- The grip by which a seated operator turns a handwheel, for hours a day. It must spin freely in the hand, without regular oiling.
- It runs on a shoulder screw that stands square on the wheel's face, 56 mm from the wheel's centre.
- Datum: the wheel's face. The screw's shoulder is 10 mm thick and 90 mm long from there. Its head is 16 mm across and 7 mm high, and shouldn't catch the palm.
- Load: 15 N in ordinary work and 35 N in the worst cut, across the screw.
- Gloved hands, room temperature, wiped with 70% ethanol.
- Make 200 a year.

A grip that turns on a plain steel screw wants a material that slides dry, so I turn it from black acetal bar. It also stands ethanol. The pressure is tiny: 35 N / (10 × 89 mm) = 0.04 MPa.

The outside is a plain cylinder, 32 mm thick and 96 mm long, for a whole gloved hand. Both ends have 3 mm chamfers, so no sharp edge meets the palm.

The bore is 10.2 mm, which gives 0.2 mm of play on the shoulder. At the outer end a recess 17 mm wide and 7 mm deep takes the screw's head, which stands out by 1 mm at most. That leaves 89 mm of bore on a 90 mm shoulder. With this 1 mm of end play the screw can be pulled up hard against the wheel and the grip still turns.

CAD program (FreeCAD, mm):

```python
"""Handle."""

import FreeCAD as App
import Part
from FreeCAD import Vector

GRIP_L = 96

grip = Part.makeCylinder(32 / 2, GRIP_L)
grip = grip.makeChamfer(3, [e for e in grip.Edges if isinstance(e.Curve, Part.Circle)])

bore = Part.makeCylinder(10.2 / 2, GRIP_L)
counterbore = Part.makeCylinder(17 / 2, GRIP_L - 89, Vector(0, 0, GRIP_L), Vector(0, 0, -1))

result = grip.cut(bore).cut(counterbore)
Part.show(result)
```
